Lower half of a slide-in battery case for a small drone. It also has to lock the 40 g pack in place.

Datum in mm: x from the drone's centre plane, y toward the tail, z up.

- The upper half meets it at z 23. Its outline is 28.4 wide, from y -19.5 to 59.7. The upper half's rear wall is notched up to z 24.8, to 9.3 on either side of the centre.
- The cell's underside is at z 24.3. A charge board 25 wide and 1 thick stands across at y -13, down to z 21.6. From it a power socket and a USB socket reach forward to the front wall, between x -4 and 9.3, down to z 23.1.
- The pack slides forward over a floor and two rails with their tops at z 20.2. Behind y 51.2 the sill of the drone's opening lies lower, at z 18.4.
- The drone has two catch faces at y 49.6, from 6.2 to 10 on either side of the centre, tops at z 20.2.
- Outside the tail, behind about y 54, finger and thumb can pinch the pack.
- It must hold against a 15 N pull, yet release with a light pinch.
- 100,000 a year.

Holding and releasing without an extra piece means a latch moulded into the floor, in ABS. Two 1 mm slots free a tongue 16.6 mm wide from y 31 to the tail. It tapers from 1.6 to 1.0 mm, so the bending spreads along it.

A barb 1.4 mm deep stands 0.3 mm in front of the catches. It overlaps each by 2.1 x 1.3 mm, so a 15 N pull gives 2.7 MPa. Ribs near the end take the thumb. About 5 N there lifts the barb clear, and at the root that is 5 x 24 / 7.1 = 17 MPa. A gap in the rear wall, together with the upper half's notch above it, gives the tongue's end 3.5 mm to rise.

The underside runs 0.1 mm above the rails, with a chamfer at the front to climb onto them. A lip 1.8 mm high locates the upper half for cementing, and is slotted for the charge board and cut away in front for its sockets. Blades of the mould cut the tongue free from below.

CAD program (CadQuery, mm):

```python
"""Pack tray."""

import math
import cadquery as cq

THIN = 1.0
DRAFT, LEAST_DRAFT, SHUT_DRAFT = 1.0, 0.6, 3.0  # degrees; the last on the edges of openings, along which a mould's halves shut on each other
FINE_COVE = THIN / 2
GLUE = 0.1
ARM_WALL = 1.1
BAY_LOW = 18.4
BOARD_T = 1.0
PACK = [(0, -19.5), (14.2, -19.5, 1.8), (14.2, 58.7, 1.8), (0, 60.3, 90)]  # its last 6 mm stand out of the tail as a grip
PACK_LOW = 20.3
PACK_SEAM = 23
PACK_LAP = 1.8
PACK_LEAD_IN, GRIP_RIBS = (2.6, 1.5), (55.2, 57.3)
LATCH_W, LATCH_T, LATCH_ROOT, LATCH_BARB = 16.6, 1.6, 31, 49.3
BARB_H = 1.4
CHARGE_BOARD = (25, 12.4)
CHARGE_Y = -12.5
USB_X = 7.8
FAR = 120


def slope(degrees):
    return math.tan(math.radians(degrees))


def rect(x0, x1, y0, y1):
    return [(x0, y0), (x1, y0), (x1, y1), (x0, y1)]


def pack_outline(z, inset=0):
    """The outline of the pack, drawn in by inset, at height z."""
    (_, front), (side, _, corner), (_, shoulder, _), (_, tail, crown) = PACK
    lean = math.atan2(tail - shoulder, side)
    # Centres of the corners and of the crown
    x, y0 = side - corner, front + corner
    y1 = shoulder - corner * math.tan((math.pi / 2 - lean) / 2)
    y2 = tail - crown / math.cos(lean)
    r, big = corner - inset, crown - inset
    sin, cos = math.sin(lean), math.cos(lean)
    return (
        cq.Workplane("XY", origin=(0, 0, z))
        .moveTo(-x, y0 - r)
        .lineTo(x, y0 - r)
        .tangentArcPoint((x + r, y0), relative=False)
        .lineTo(x + r, y1)
        .tangentArcPoint((x + r * sin, y1 + r * cos), relative=False)
        .lineTo(big * sin, y2 + big * cos)
        .tangentArcPoint((-big * sin, y2 + big * cos), relative=False)
        .lineTo(-x - r * sin, y1 + r * cos)
        .tangentArcPoint((-x - r, y1), relative=False)
        .lineTo(-x - r, y0)
        .tangentArcPoint((-x, y0 - r), relative=False)
        .close()
        .val()
    )


def pack_block(z0, z1, draft=0, inset=0):
    """The pack's outline raised from z0 to z1, and narrowing on its way by the draft."""
    ends = [pack_outline(z0, inset), pack_outline(z1, inset + abs(z1 - z0) * slope(draft))]
    return cq.Workplane(obj=cq.Solid.makeLoft(ends, True))


def well(w, h, y, z0, z1, draft):
    """A rectangular opening, w by h at z0, and widening up to z1 by the draft."""
    grow = 2 * (z1 - z0) * slope(draft)
    return cq.Workplane("XY", origin=(0, y, z1)).rect(w + grow, h + grow).extrude(z0 - z1, taper=draft)


def across(profile, half=FAR):
    """A side profile of (y, z), drawn right across the craft."""
    return cq.Workplane("YZ").polyline(profile).close().extrude(half, both=True)


def latch_gap():
    """The gap in the tray's rear wall, over the latch's end."""
    return well(LATCH_W + 2, 8, PACK[-1][1], PACK_LOW + THIN, PACK_SEAM + PACK_LAP, SHUT_DRAFT)


def latch_slot():
    return (
        cq.Workplane("XY", origin=(0, 0, 15))
        .polyline(rect(LATCH_W / 2, LATCH_W / 2 + 1, LATCH_ROOT, PACK[-1][1] + 4))
        .close()
        .extrude(PACK_SEAM - 15)
    )


def make_pack_tray():
    floor, w, front, inner, (run, rise) = PACK_LOW + THIN, LATCH_W / 2, PACK[0][1], THIN + GLUE + ARM_WALL, PACK_LEAD_IN
    back = PACK[2][1]

    # locates the cover, which is cemented over it all round
    usb_gap = (
        cq.Workplane("XY", origin=(0, 0, PACK_SEAM))
        .polyline(rect(-4.6, USB_X + 2.2, -30, front + 3))
        .close()
        .extrude(30 - PACK_SEAM)
    )
    lip = (
        pack_block(floor - 0.2, PACK_SEAM, inset=THIN / 2)
        .union(pack_block(PACK_SEAM, PACK_SEAM + PACK_LAP, LEAST_DRAFT, THIN + GLUE))
        .cut(well(2 * (PACK[1][0] - inner), back - front - 2 * inner, (front + back) / 2, floor - 0.3, PACK_SEAM + PACK_LAP, LEAST_DRAFT))
        .cut(well(CHARGE_BOARD[0] + 0.4, 4.2, CHARGE_Y - BOARD_T / 2, floor - 0.3, 30, LEAST_DRAFT))
        .cut(well(40, 4.2, CHARGE_Y - BOARD_T / 2, PACK_SEAM, 30, LEAST_DRAFT))
        .cut(usb_gap)
    )

    # skirt of the grip
    skirt = (
        pack_block(PACK_LOW + 0.1, BAY_LOW + 0.2, DRAFT, 0.1)
        .cut(pack_block(10, 30, inset=1.3))
        .cut(across(rect(-30, 51.5, 0, 40)))
    )
    tray = (
        pack_block(PACK_SEAM, PACK_LOW, DRAFT)
        .union(skirt)
        .cut(pack_block(PACK_SEAM, floor, DRAFT, THIN))
        .union(lip)
    )
    tray = (
        tray.edges()
        .filter(lambda e: abs(e.Center().z - floor) < 1e-3 and abs(e.Center().x) > w and e.Center().y > 0)
        .fillet(FINE_COVE)
    )

    # Lead-in onto the rails
    tray = tray.union(
        across([(front + 1.5, floor - 0.2), (front + run + 1.8, floor - 0.2), (front + 1.5, PACK_SEAM - 0.4)], PACK[1][0] - 1.5)
    ).cut(
        across([(front - run, PACK_LOW + 2 * rise), (front + 2 * run, PACK_LOW - rise), (front - run, PACK_LOW - rise)])
    )

    # Latch: a tapering tongue of the floor, with a barb, and ribs for the thumb under its end
    tongue = across(
        [(LATCH_ROOT - 8, floor - 0.2), (back + 4, floor - 0.2), (LATCH_ROOT + 4, PACK_LOW + LATCH_T), (LATCH_ROOT - 3, PACK_LOW + LATCH_T)],
        PACK[1][0] - 1.5,
    ).intersect(across(rect(0, back - 1.5, 0, 40)))
    barb = across(
        [
            (LATCH_BARB - 4, PACK_LOW),
            (LATCH_BARB - 0.6, PACK_LOW - BARB_H),
            (LATCH_BARB, PACK_LOW - BARB_H),
            (LATCH_BARB, PACK_LOW + 0.2),
            (LATCH_BARB - 4, PACK_LOW + 0.2),
        ],
        w,
    )
    ribs = (
        cq.Workplane("XY", origin=(0, 0, PACK_LOW + 0.1))
        .pushPoints([(0, y - 0.8) for y in GRIP_RIBS])
        .placeSketch(cq.Sketch().rect(12, THIN).vertices().fillet(0.4))
        .extrude(-1.3, taper=2)
    )
    slot = latch_slot()
    return (
        tray.union(tongue)
        .cut(latch_gap())
        .cut(slot)
        .cut(slot.mirror("YZ"))
        .union(barb)
        .union(ribs)
    )


result = make_pack_tray()
```
